The encoder at the back of a servo motor needs a lid that keeps out splashed coolant. Take z rearward from the brake housing's rear face, y up; room ends at z 40.

Housing: 80 square, but each corner is cut away beyond 25.7 from both centre lines, with a 6.3 radius at the root, so your rim has nothing to seal on there. M3 threads at (-21.8, 36.5) and quarter turns. Tie-screw heads, 7 across, lie just below the face at (21.8, 36.5) and quarter turns; shield them. A 1 mm gasket under your rim works at 0.8.

Inside: a carrier foot 70 across at z 1.2 to 2.8, which may centre the cover; a board 68 across with its top at z 15.1; a connector up to z 19.4. A hub 13.6 across turns at 6,000 rpm through the board, its screw ending at z 18.4. Six loose 0.8 wires lie over the board and must never touch the hub.

On top sits the encoder socket, joined watertight: tail 9 × 11 at x 7.5, z 9.8, seat level at y 40.9. We make 30,000 a year.

A closed shape with a socket seat, guards and screw lugs suits one moulding. PBT with 30 % glass is stiff, resists coolant and can be welded ultrasonically to the socket.

Walls are 2 mm with 0.75° of draft, and the cover ends at z 22.3. Its outline steps in beside each corner. One side of every corner has a screw lug, the other an ear over the tie-screw head. The lugs stand directly on the housing while the rim stops at 0.8, so screw force cannot crush the gasket further. The inner corners clear the carrier's foot by about 0.2, which centres the cover.

A collar of 14.8 bore hangs from the rear wall round the hub. It ends 0.5 above the board, less than a wire's 0.8, so no wire can slip under. The socket's seat is a level pad, 17.4 × 17 and 0.9 high, because a drafted wall would give an uneven weld. A slide forms the pad and the 9.2 × 11.2 window.

The model, in build123d:

```python
"""Encoder cover."""

from functools import cache
from math import radians, tan
from build123d import *

frame = 80
arm_half = 25.7
recess_r = 6.3
edge_r = 1
arm_draft = 1
tie_at = (21.8, 36.5)  # one tie screw; the pattern turns with the frame
lug_at = (-tie_at[0], tie_at[1])  # one cover screw, likewise
m3_hole = 3.4
cover_z = 130
rear_z = 152.3
board_t = 1.6
encoder_at = (10.9, 139.8)
window, window_x = (9.2, 11.2), 7.5
pad_size, pad_h = (17.4, 17), 0.9  # on the cover; the encoder socket is welded to it all round
encoder_board_z = 143.5
cover_length = rear_z - cover_z
cover_arm_half, cover_step, cover_step_r = 16.8, 31.6, 4
cover_wall, cover_draft = 2, 0.75
lug_t, ear_t = 3.4, 3
guard_d, guard_gap = (14.8, 16.8), 0.5  # a collar round the turning hub, closer to the board than a wire is thick
gasket_gap = 0.8
half = frame / 2
recess_root = arm_half + (half - arm_half) * tan(radians(arm_draft))
ON_FLOOR = (Align.CENTER, Align.CENTER, Align.MIN)
HANGING = (Align.CENTER, Align.CENTER, Align.MAX)


def four_times(*points):
    """The points, and their copies at each quarter turn."""
    return [(x * c - y * s, x * s + y * c) for c, s in ((1, 0), (0, 1), (-1, 0), (0, -1)) for x, y in points]


def top_plane(x, z, height=0):
    """A plane on the frame's top face: its x is the cover's, its y points forward, toward -z."""
    return Plane((x, half + height, z), x_dir=(1, 0, 0), z_dir=(0, 1, 0))


def turned(*points):
    """A body of revolution about z through (diameter, z)."""
    with BuildPart() as part:
        with BuildSketch(Plane.XZ):
            Polygon(*[(d / 2, z) for d, z in points])
        revolve(axis=Axis.Z)
    return part.part


def drafted(d, length, angle):
    """The diameter at the far end of a face that narrows by its draft."""
    return d - 2 * length * tan(radians(angle))


def cover_section(inset=0.0):
    """The frame's section, stepped back on both sides of each corner for screw heads."""
    reach, arm, step = half - inset, cover_arm_half - inset, cover_step - inset
    with BuildSketch() as section:
        Polygon(*four_times((reach, arm), (step, arm), (step, step), (arm, step), (arm, reach)))
        fillet(section.vertices().sort_by_distance((0, 0, 0))[:8], cover_step_r + inset)
        with Locations(four_times((recess_root + recess_r, recess_root + recess_r))):
            Circle(recess_r + inset, mode=Mode.SUBTRACT)
        by_reach = section.vertices().sort_by(lambda v: max(abs(v.X), abs(v.Y)))
        corners = [v for v in by_reach if min(abs(v.X), abs(v.Y)) > arm + cover_step_r + inset + 0.5]
        fillet(by_reach[-8:] + corners, edge_r)
    return section.sketch


def cover_loft(inset, z0, z1, edge=0.0):
    """The cover's section from z0 to z1, narrowing by its draft, with a round rear edge."""
    with BuildPart() as part:
        for z in (z0, z1):
            with BuildSketch(Plane.XY.offset(z)):
                add(cover_section(inset + z * tan(radians(cover_draft))))
        loft(ruled=True)
        if edge:
            fillet(part.edges().group_by(Axis.Z)[-1], edge)
    return part.part


def corner_tabs(side, inset):
    """The frame's section on one side of each corner, from inside the cover's wall outward."""
    x0, y0 = cover_arm_half - 1, cover_step - 1
    with BuildSketch() as tabs:
        Polygon(*four_times((half, arm_half), (recess_root, recess_root), (arm_half, half)))
        fillet([v for v in tabs.vertices() if max(abs(v.X), abs(v.Y)) > half - 0.01], edge_r)
        with Locations(four_times((side * (x0 + 6), y0 + 6))):
            Rectangle(12, 12, mode=Mode.INTERSECT)
        add(cover_section(inset), mode=Mode.SUBTRACT)
    return tabs.sketch


@cache
def cover_outside():
    """Solid; z = 0 is the brake housing's rear face. The lugs stand on it, and the wall presses the gasket."""
    with BuildPart() as part:
        add(cover_loft(0, gasket_gap, cover_length, 0.8))
        extrude(corner_tabs(-1, -0.2), amount=gasket_gap)
        with BuildSketch(Plane.XY.offset(gasket_gap)):  # screw lugs
            add(corner_tabs(-1, 0.5))
        extrude(amount=lug_t - gasket_gap)
        with BuildSketch(Plane.XY.offset(lug_t)):  # ears that guard the tie screws
            add(corner_tabs(1, 0.5))
        extrude(amount=ear_t)
        with BuildSketch(top_plane(window_x, encoder_at[1] - cover_z, pad_h)):  # level seat of the socket
            RectangleRounded(*pad_size, 1.5)
        extrude(amount=-pad_h - 1)
        with Locations(four_times(lug_at)):
            Cylinder(m3_hole / 2, lug_t, align=ON_FLOOR, mode=Mode.SUBTRACT)
    return part.part


def cover_room():
    """The cover's inside, with the collar that keeps the harness off the hub and its screw."""
    floor, tip = cover_length - cover_wall, encoder_board_z + board_t + guard_gap - cover_z
    bore, outside = guard_d
    with BuildPart() as part:
        add(cover_loft(cover_wall, 0, floor, 0.8))
        add(turned((bore, tip), (outside, tip), (drafted(outside, tip - floor, cover_draft), floor), (drafted(bore, floor - tip, cover_draft), floor)), mode=Mode.SUBTRACT)
        fillet(part.edges(Select.LAST).group_by(Axis.Z)[-1], cover_wall / 4)
    return part.part


def cover_window():
    with BuildPart() as part:
        with Locations(top_plane(window_x, encoder_at[1] - cover_z, pad_h)):
            Box(*window, pad_h + cover_wall + 1, align=HANGING)
    return part.part


with BuildPart() as part:
    add(cover_outside())
    add(cover_room(), mode=Mode.SUBTRACT)
    add(cover_window(), mode=Mode.SUBTRACT)

result = part.part
```
